Each of a survey boat's two thrusters hangs from a plate that also closes the hull. Origin: centre of the hull window, at the top of the thruster's mount; x forward, z up; mm.

- Window 136 × 50, corner radius 8, in a 3.6 thick plastic skin from z 8.4 to 12. The recess is 104 wide and level from x −93 to 111.
- Seat inside the hull: six M5 at x −77, 33, 77, y ±35, clamped through sleeves from z 5 to 13.
- Seals: a closed-cell sponge gasket, 5 thick, squeezed to 3.4 between plate and skin, z 5 to 8.4; a bonded sealing washer, 10 × 1, under each hull screw's head.
- Thruster mount below: four M5 at x −62 and 34, y ±18. Four screw heads, 7.6 × 2.2, stand up at x −42 and −6, y ±15.
- Motor controller above, to be cooled: four M3 at x −59 and 23, y ±8.
- Cable gland M20 × 1.5 at (51, 0).
- Thrust 136 N, 49 below the origin. A thruster torn off must leave no leak.
- Silty fresh water below; 240 a year.

One piece must seal, carry thrust and conduct heat, so I mill it from 6061 bar and anodise it.

The rim is 174 × 88 × 5 mm and takes the six hull screws. A central island fills the window with 0.4 mm clearance and rises to 12 mm, flush with the skin's inside. That height lets the thruster's M5 holes be blind: 9.6 mm deep, with 2.4 mm of metal left above. If the screws are torn out, they leave no hole through the plate. The controller's M3 holes are blind from the other side, 7.5 mm deep. Only the gland and the six hull screws pass through. The gland is the weak spot: the motor's three wires run through it, and a thruster torn off drags on them. If they pull out before they break, each leaves a 4.4 mm hole, so that has to be tested too.

Thrust is a light load: 136 N × 49 mm over 96 mm between screw rows is about 35 N per screw. A strike loads the plate far more, and that has to be tested.

Four pockets, 9 mm wide and 2.6 mm deep, clear the screw heads, so the mount lies flat. The rim's lower edge and the island's upper edge have 1 mm chamfers.

The model, in build123d:

```python
"""Drive plate. Only the gland and the hull's screws pass through it: the thruster's own screws end blind."""

from build123d import *

LOW = (Align.CENTER, Align.CENTER, Align.MIN)
SIDES = (1, -1)  # port, starboard
CLEAR = {3: 3.4, 4: 4.5, 5: 5.5, 6: 6.6}  # clearance holes, ISO 273
INLET_X = 205
NOZZLE_SCREWS = [(x, z) for x in (-15, 15) for z in (-28, -64)]
BASE_FORE = 4
LEAD_BEND = 25
MOUNT_SCREW_Y = 18
MOUNT_SCREW_Z = (-84, 12)
PLATE_X, PLATE_L, PLATE_W, PLATE_T, PLATE_R, MOTOR_GLAND = 183, 174, 88, 5, 10, 20
PLATE_SCREW_X, PLATE_SCREW_Y = (-77, 33, 77), 35  # behind and ahead of the nozzle, where a driver reaches them: thruster, plate and controller come out downward as one
PLATE_SCREWS = [(x, side * PLATE_SCREW_Y) for x in PLATE_SCREW_X for side in SIDES]
WINDOW_L, WINDOW_W, WINDOW_R, ISLAND_Z, ISLAND_PLAY = 136, 50, 8, 12, 0.4  # the plate's island stands in the hull's window
ESC_X = -18
ESC_SCREWS = [(x, y) for x in (-41, 41) for y in (-8, 8)]


def drill(holes, wall):
    for place, d in holes:
        with Locations(place * Pos(0, 0, -wall / 2)):
            Cylinder(d / 2, wall + 3, mode=Mode.SUBTRACT)


def drive_window(grow=0):
    with BuildSketch() as window:
        RectangleRounded(WINDOW_L + 2 * grow, WINDOW_W + 2 * grow, WINDOW_R + grow)
    return window.sketch


def flat(sketch, thickness):
    with BuildPart() as piece:
        with BuildSketch():
            add(sketch)
        extrude(amount=thickness)
    return piece.part


PLATE_NOZZLE_HOLES = [(INLET_X + z - PLATE_X, y) for y, z in NOZZLE_SCREWS]
PLATE_MOUNT_HOLES = [(INLET_X + z - PLATE_X, side * MOUNT_SCREW_Y) for z in MOUNT_SCREW_Z for side in SIDES]
PLATE_ESC_HOLES = [(ESC_X + x, y) for x, y in ESC_SCREWS]
PLATE_GLAND_X, ESC_HOLE_DEEP, MOUNT_HOLE_DEEP, HEAD_POCKET_D, HEAD_POCKET_H, PLATE_BREAK = INLET_X + BASE_FORE + LEAD_BEND - PLATE_X, 7.5, 9.6, 9, 2.6, 1


def plate_plan(inset=0):
    with BuildSketch() as plan:
        RectangleRounded(PLATE_L - 2 * inset, PLATE_W - 2 * inset, PLATE_R - inset)
    return plan.sketch


with BuildPart() as plate:
    add(flat(plate_plan(), PLATE_T))
    chamfer(plate.edges().group_by(Axis.Z)[0], PLATE_BREAK)
    add(flat(drive_window(-ISLAND_PLAY), ISLAND_Z))
    chamfer(plate.edges().group_by(Axis.Z)[-1], PLATE_BREAK)
    drill([*[(Pos(x, y, ISLAND_Z), CLEAR[5]) for x, y in PLATE_SCREWS], (Pos(PLATE_GLAND_X, 0, ISLAND_Z), MOTOR_GLAND)], ISLAND_Z)  # the gland's hole is tapped M20 x 1.5
    with Locations(*PLATE_NOZZLE_HOLES):  # room for the heads of the nozzle's screws
        Cylinder(HEAD_POCKET_D / 2, HEAD_POCKET_H, align=LOW, mode=Mode.SUBTRACT)
    with Locations(*PLATE_MOUNT_HOLES):  # tapped M5, blind
        Cylinder(2.5, MOUNT_HOLE_DEEP, align=LOW, mode=Mode.SUBTRACT)
    with Locations(*[(x, y, ISLAND_Z) for x, y in PLATE_ESC_HOLES]):  # tapped M3, blind
        Hole(1.5, ESC_HOLE_DEEP)

result = plate.part
```
